Under the robot's face we want a small snout that fills the middle of the front and meets low obstacles before the tub does.

Datum: the corner between the tub's front wall and the shelf above it, on the centreline; forward and down are positive. The corner has a 1 mm radius. The shelf is 2.3 mm thick, with two 2.5 mm holes at 3.7 forward and 5.5 to each side, reached from above. The inside of the face is 8.2 forward and hangs 1.7 below the shelf. The tub's wall ends in a ramp 19.7 down. The floor is 41.7 down; keep 15 mm of it free.

The hardest steady push is what the tracks can give before they slip, 10 N rearward. The tub is dark ABS, and the snout should match. 30,000 a year.

Dark ABS matches the tub, and injection moulding gives a thin box with its screw bosses in one shot.

The block is 26 mm wide, 7.5 deep and 21.7 high. Its front is 7.6 from the tub's wall, so it slips behind the face with 0.6 to spare, and its underside stays 20 mm above the floor. A 10 N push at its foot tips it on its upper rear edge, 2.5 mm behind the screws: 10 × 21.7 / 2.5 = 87 N on the two, which they hold.

It is hollow, with walls of 1.4 to 2.2 mm, and open only at the top and toward the tub. Two bosses take thread-forming screws from above, in pilot holes 9 mm deep. A bevel along the upper rear edge clears the tub's round corner.

Four grooves, 0.5 deep, run up the front. They are open at the bottom, so they leave the mould in the direction of pull.

CAD program (build123d, mm):

```python
"""Nose. x runs across the robot, forward is -y and the floor is z = 0; the brief's corner lies at y = -78.4, z = 41.7 (FENDER, the shelf's underside)."""

import math
from build123d import *

SIDES = (1, -1)  # the robot's left, then its right
DRAFT, RIB_DRAFT, SHUT_OFF = 1, 0.6, 3  # the last where a mould's cavity shuts on its core
SLOPE, RIB_SLOPE, SHUT_SLOPE = (math.tan(math.radians(angle)) for angle in (DRAFT, RIB_DRAFT, SHUT_OFF))
SKIN = 1.8
RIB = 1.2
INNER_R = 1
PILOT = 1.7
BOSS = 4.8
BADGE_X, BADGE_GROOVES = 13, (-10.3, -8.3, 8.3, 10.3)  # half the nose's width, and where its grooves lie across it
TUB_FRONT = -78
FENDER = 41.7
NOSE_FRONT, NOSE_BOTTOM, NOSE_SCREWS = -86, 20, [(s * 5.5, -82.1) for s in SIDES]


def outline(points, r=0.0):
    face = Face(Wire.make_polygon(points))
    return face.fillet_2d(r, face.vertices()) if r else face


def rect(u0, u1, v0, v1, r=0.0):
    (u0, u1), (v0, v1) = sorted((u0, u1)), sorted((v0, v1))
    return outline([(u0, v0), (u1, v0), (u1, v1), (u0, v1)], r)


def plate(at, w, h, r=0.0):
    return rect(at[0] - w / 2, at[0] + w / 2, at[1] - h / 2, at[1] + h / 2, r)


def along(axis, start, end, solid):
    """Lays a solid that stands on z = 0 along an axis: its sketch is (y, z) for x, (x, z) for y and (x, y) for z."""
    plane, way = {"x": (Plane.YZ, 1), "y": (Plane.XZ, -1), "z": (Plane.XY, 1)}[axis]
    return plane.location * Pos(0, 0, start * way) * (solid if (end - start) * way > 0 else solid.mirror(Plane.XY))


def prism(face, axis, start, end, draft=0.0):
    """A sketch extruded from start to end; with draft it narrows toward the end."""
    face, reach = face if face.normal_at().Z > 0 else -face, Vector(0, 0, abs(end - start))
    return along(axis, start, end, Solid.extrude_taper(face, reach, draft) if draft else Solid.extrude(face, reach))


def rod(at, d, axis, start, end, draft=0.0):
    """A round of diameter d at start, which widens toward the end by its draft."""
    length, base = abs(end - start), Plane((*at, 0))
    grown = d / 2 + length * math.tan(math.radians(draft))
    return along(axis, start, end, Solid.make_cone(d / 2, grown, length, base) if draft else Solid.make_cylinder(d / 2, length, base))


def bore(at, d, axis, mouth, floor, draft=0.0):
    """A hole of diameter d at its floor, with a lead-in."""
    grown = d + 2 * (abs(mouth - floor) - 0.4) * math.tan(math.radians(draft))
    return rod(at, d, axis, floor, mouth, draft) + rod(at, grown - 0.02, axis, mouth + math.copysign(0.4, floor - mouth), mouth, 40)


def pilot(at, axis, mouth, floor, d=PILOT):
    """A screw's drafted pilot hole with its lead-in."""
    return bore(at, d + 0.06 - 2 * abs(mouth - floor) * RIB_SLOPE, axis, mouth, floor, RIB_DRAFT)


def pad(*solids):
    add(list(solids))


def pocket(*solids):
    add(list(solids), mode=Mode.SUBTRACT)


def nose_room():
    """It is open toward the tub, so its sides lean as a shut-off"""
    x, floor = BADGE_X - RIB - 0.2, NOSE_BOTTOM + SKIN
    return prism(rect(-x, x, NOSE_FRONT, TUB_FRONT + 2.5), "z", FENDER, floor, SHUT_OFF) & prism(rect(-BADGE_X, BADGE_X, NOSE_FRONT + 2, 0), "z", FENDER, floor, RIB_DRAFT)


def nose_relief():
    """Clears the round corner under the tub's fender"""
    return prism(outline([(TUB_FRONT - 0.6 - INNER_R, FENDER), (TUB_FRONT + 1, FENDER), (TUB_FRONT - 0.2, FENDER - INNER_R - 0.4)]), "x", -BADGE_X - 0.5, BADGE_X + 0.5)


back = TUB_FRONT - 0.5
with BuildPart() as nose:
    pad(prism(rect(-BADGE_X, BADGE_X, NOSE_FRONT, back, 0.8), "z", FENDER, NOSE_BOTTOM, RIB_DRAFT))
    pocket(nose_room(), nose_relief())
    pad(*(rod(at, BOSS - 0.3, "z", FENDER, NOSE_BOTTOM + 1, RIB_DRAFT) for at in NOSE_SCREWS))
    pocket(*(prism(plate((x, NOSE_FRONT), 1.2, 1.4), "z", NOSE_BOTTOM, FENDER - 1, RIB_DRAFT) for x in BADGE_GROOVES))
    pocket(*(pilot(at, "z", FENDER, FENDER - 9) for at in NOSE_SCREWS))

result = nose.part
```
